If a saw carriage overruns its travel, it must be caught at the end of its bridge. The same spot serves as a front lifting point while the bridge is installed.

Datum: on the bridge's vertical front face at mid-height, in the plane where the buffers stand; x runs toward the bridge's end, z out from the face.

- Two rubber buffers, 40 mm in diameter and 32 mm long, with M8 × 12 studs, stand on x = 0 and point inward. They are 25 mm above and below mid-height, at z = 32.
- The carriage brings 545 kg at 0.33 m/s, or 30 J.
- A rigger's M16 swivel ring with 24 mm of thread enters from the front at x = 50. It may carry half of a 915 kg bridge, 4.5 kN, pulled upward.
- Folded covers pass at z = 64, and the bridge ends at x = 203.
- 120 a year.

One solid block can do both jobs. It is sawn from S235 flat bar, 80 × 100 × 55 mm, then tapped and welded to the bridge.

The 100 mm width backs both buffers fully, since together they span 90 mm. The 55 mm height covers them too, as they reach z = 52, and leaves 9 mm to the folded covers.

The ring's M16 hole is blind and threaded 28 mm deep. Its drill point ends about 38 mm down, so 17 mm of steel remains above the weld face. The hole lies 50 mm behind the buffer face, well clear of the two M8 holes, which end about 20 mm in.

If the buffers give by 16 mm, the mean stopping force is 30 / 0.016 = 1.9 kN. The peak may be two or three times that, so catch and lift load the weld about equally, and it can run all round the block.

The model, in CadQuery:

```python
"""X stop."""

import cadquery as cq

BOTH = (-1, 1)
X_STOP_W = 100
X_STOP_H = 55
PITCH = {3: 0.5, 4: 0.7, 5: 0.8, 6: 1, 8: 1.25, 10: 1.5, 12: 1.75, 16: 2, 20: 2.5}


def tap_blind(seats, d, length):
    """The thread runs two pitches past the screw's tip, and the drill three more."""
    pitch = PITCH[d]
    core, floor = round(d - pitch, 1), length + 5 * pitch
    thread = length + 2 * pitch
    hole = (
        cq.Workplane("XZ")
        .polyline([
            (0, 0),
            (d / 2, 0),
            (d / 2, thread),
            (core / 2, thread),
            (core / 2, floor),
            (0, floor + 0.3 * core),
        ])
        .close()
        .revolve(360, (0, 0, 0), (0, 1, 0))
        .val()
    )
    return seats.eachpoint(lambda place: hole.moved(place), useLocalCoordinates=True)


X_BUFFER_STUDS = cq.Workplane("YZ").pushPoints([(s * X_STOP_W / 4, 32) for s in BOTH])
LIFTING_RING = cq.Workplane("YX", origin=(50, 0, X_STOP_H)).pushPoints([(0, 0)])  # the rigger's swivel ring, screwed in from the front


def make_x_stop():
    return (
        cq.Workplane("XY")
        .box(80, X_STOP_W, X_STOP_H, centered=(False, True, False))
        .cut(tap_blind(X_BUFFER_STUDS, 8, 12))
        .cut(tap_blind(LIFTING_RING, 16, 24))
    )


result = make_x_stop()
```
